A short post props the long beam of a welding cell's frame between its main supports. Please design the foot for that post. The post is 75 mm square hollow section with a 4.5 mm wall, and it stands centred on the foot. The beam's underside is 90 mm above the floor, and the post will be cut to whatever height the foot leaves. Take 5 kN straight down as the worst load. The frame is levelled and anchored elsewhere, so this foot is only packed up to the beam's level and needs no anchor of its own. Concrete floor, indoors. Yearly need: 120.

This foot only spreads a load, so it is a plain plate without holes: 120 by 110 mm, 25 mm thick. Under 5 kN the floor sees 5,000 / (120 × 110) = 0.4 MPa, which concrete or packing carries easily.

The plate stands out 22.5 mm beyond the post one way and 17.5 mm the other. Both are less than its thickness, so the load spreads at 45 degrees to the whole underside and the rim hardly bends. The same ledge gives room for a fillet weld all round the post.

S235 suits the weld. Laser cutting gives the outline with 8 mm corners in one step, and the piece is painted with the frame.

The model, in OpenSCAD:

```openscad
// Middle sole.

$fn = 96;

SOLE_T = 25;
MID_SOLE = [120, 110];
CORNER_R = 8;

module centred(size, radius) {
    offset(r = radius)
        square([size[0] - 2 * radius, size[1] - 2 * radius], center = true);
}

linear_extrude(height = SOLE_T)
    centred(MID_SOLE, CORNER_R);
```
